Each finger of a robot claw is made of two of these, laid face to face, and the finger moves without turning. With the front pivot as origin and x toward the fingertip, the rear pivot is at (-19, 8.5), both pivots take pressed-in bushes of 4.53 mm diameter, and the two fingers meet on a line about 7.3 mm to the inner side (-y); when open, the claw's body comes within 4.8 mm of the rear pivot's centre, behind it. The finger must grip card as well as flat blocks weighing 50 g, about 27 mm ahead of the front pivot, and survive up to 106 N there if it alone is blocked at stall with the claw wide open, with slight play in all its pivots and 8,000 plates to be made a year.

Two 3 mm plates make a 6 mm wide jaw from the sheet used for flat parts, with no milling of the profile. They are laser-cut 5052-H32, clear anodised, with both pivot holes reamed to 4.5 mm in one jig so that the bushes line the pair up. An M3 screw near the tip clamps the plates.

The jaw face runs from 21.5 to 32.5 mm ahead of the front pivot and has serrations 0.5 mm deep, cut with the outline. It leans in by 0.1 mm over that length, half a degree, so the tips touch first and the face lies flat once the grip has taken up the play.

At the rear pivot the plate's radius is 4.25 mm, which clears the claw's body by 0.6 mm when open, so it can hardly be larger.

The shank is about 6 mm deep at its waist. There 106 N × 21 mm on the pair gives about 62 MPa.

The part in build123d (millimetres):

```python
"""Finger plate."""

from math import atan2, cos, degrees, hypot, radians, sin
from build123d import *

CRANK_ANGLE = 4.5  # of the parallel arms that carry the finger, from straight ahead, with the jaws all but shut
M3_HOLE = 3.2
PLATE = 3
MODULE = 1.5
TEETH = 18
GEAR_Y = MODULE * TEETH / 2
CRANK_L = 31
LINK_X = 19
LINK_Y = 5
KNUCKLE_D, SHANK_IN, SHANK_OUT, TIP_X, TIP_Y = 8.5, 3, 2.5, 26, -3
WAIST, WAIST_R, NOSE_R, RAMP_R = (6, 3), 15, 7, 2
JAW_FROM, JAW_TO, JAW_RAMP, JAW_GAP, SERRATIONS, SERRATION_DEPTH = 21.5, 32.5, 4, 0.3, 5, 0.5
JAW_TOE = 0.1  # each jaw leans in by half a degree, and lies flat once the grip has taken up the pivots' play
JAW_Y = -(LINK_Y + CRANK_L * sin(radians(CRANK_ANGLE)) - JAW_GAP / 2)
PIVOT_D = 4.5


def polar(r, angle):
    return r * cos(radians(angle)), r * sin(radians(angle))


FINGER_PIVOTS = [(-LINK_X, GEAR_Y - LINK_Y), (0, 0)]  # rear and front, spaced as on the claw's body: a true parallelogram


def round_corners(sketch, corners, radius):
    """Fillets the corners of the sketch being drawn that lie at the given points."""
    fillet([v for v in sketch.vertices() if any(hypot(v.X - x, v.Y - y) < 0.01 for x, y in corners)], radius)


def finger_outline():
    """The front pivot is the origin; the jaw faces -y."""
    heel, r = FINGER_PIVOTS[0], KNUCKLE_D / 2
    lean = degrees(atan2(heel[1], heel[0]))
    step = (JAW_TO - JAW_FROM) / (SERRATIONS + 0.5)
    teeth = [(k + along, deep) for k in range(SERRATIONS + 1) for along, deep in ((0, 0), (0.4, 0), (0.7, SERRATION_DEPTH))][:-2]
    jaw = [(JAW_FROM + k * step, JAW_Y + deep + JAW_TOE * (1 - k / (SERRATIONS + 0.5))) for k, deep in teeth]
    back, front = polar(r, lean - 98), polar(r, lean + 90)
    with BuildSketch() as outline:
        Polygon((heel[0] + front[0], heel[1] + front[1]), front, (0, -SHANK_IN), (JAW_FROM - JAW_RAMP, -SHANK_IN), *jaw,
                (JAW_TO, JAW_Y), (JAW_TO, SHANK_OUT - 1), WAIST, (heel[0] + back[0], heel[1] + back[1]), align=None)
        round_corners(outline, [(JAW_TO, SHANK_OUT - 1)], NOSE_R)
        round_corners(outline, [WAIST], WAIST_R)
        round_corners(outline, [(JAW_FROM - JAW_RAMP, -SHANK_IN)], RAMP_R)
        with Locations(heel, (0, 0)):
            Circle(r)
    return outline.sketch


with BuildPart() as finger:
    extrude(finger_outline(), amount=PLATE, dir=(0, 0, 1))
    with Locations(*FINGER_PIVOTS):
        Hole(PIVOT_D / 2)
    with Locations((TIP_X, TIP_Y)):
        Hole(M3_HOLE / 2)

result = finger.part
```
